On the front of the vertical slide we need a plate that holds the torch and leaves users somewhere to add a sensor or a small camera beside it.

With u up from the slide's middle and v across, the slide offers two vertical pads from v ±40.25 to ±51, ending at u ±69, with M4 threads at u -44, -10, 24 and 58, v ±46. The torch comes on its own plate, 58 mm wide, from u -108 to 20. That plate lies flat on ours and is held by M3 screws at u -96, -39 and 4, v ±24.5. The torch and anything added weigh up to 3.2 kg, centred about 30 mm ahead of our front face, and the slide accelerates at 3 m/s². Build rate is 300 a year.

The torch hangs lower than the slide, so the plate runs from u -123 to 73 and stands 54 mm below the pads. It is 106 mm wide, which leaves 3 mm outside the screw heads' counterbores.

Strength doesn't set the thickness. The load makes 3.2 x 12.8 x 0.03 = 1.2 N m, about 1 MPa in a section of 106 x 8. The screws do: the M4 heads sink 4.5 mm and still have 3.5 mm under them, and the torch's M3 threads get the full 8 mm.

I mill it from 6061-T6 plate, drilled and counterbored from the front. Six M4 holes at u -118, -80 and -42, v ±36 lie just outside the torch's plate, for whatever the user adds. At v ±32 the upper four would be too close to it: a 7 mm M4 cap head would reach in to v ±28.5, and the torch's plate ends at ±29, so the head would foul its edge by 0.5 mm and couldn't clamp a thin bracket. At v ±36 there is 3.5 mm between head and torch plate. There are also a 5 mm and a 3 mm hole near the top.

The model, in OpenSCAD:

```openscad
// Tool plate.

$fn = 96;
eps = 0.01;

// M4 screws
CLEAR = 4.5;
COUNTERBORE = 8;

PLATE_T = 8;
TOOL_PLATE_U = [-123, 73];
TOOL_PLATE_HALF = 53;
TOOL_SCREW_U = [-44:34:58];
TOOL_SCREW_V = 46;
SPARE_U = [-118:38:-42];
SPARE_V = 36;
ODD_HOLES = [[66, -35, 5], [58, -27, 3]];
TORCH_PLATE_SCREWS = [[-96, -39, 4], 24.5];

function pm(size) = [-size, size];

module block(x, y, z, radius) {
    translate([0, 0, z[0]])
        linear_extrude(z[1] - z[0])
            offset(r = radius) offset(delta = -radius)
                translate([x[0], y[0]])
                    square([x[1] - x[0], y[1] - y[0]]);
}

// A hole down from the top face
module drill(x, y, d, depth) {
    translate([x, y, PLATE_T - depth])
        cylinder(d = d, h = depth + eps);
}

module through(x, y, d) {
    drill(x, y, d, PLATE_T + eps);
}

module counterbore(x, y, sink) {
    through(x, y, CLEAR);
    drill(x, y, COUNTERBORE, sink);
}

difference() {
    block(TOOL_PLATE_U, pm(TOOL_PLATE_HALF), [0, PLATE_T], radius = 1);

    for (u = TOOL_SCREW_U, v = pm(TOOL_SCREW_V))
        counterbore(u, v, 4.5);

    for (u = SPARE_U, v = pm(SPARE_V))
        through(u, v, 4);

    for (hole = ODD_HOLES)
        through(hole[0], hole[1], hole[2]);

    for (u = TORCH_PLATE_SCREWS[0], v = pm(TORCH_PLATE_SCREWS[1]))
        through(u, v, 3);
}
```
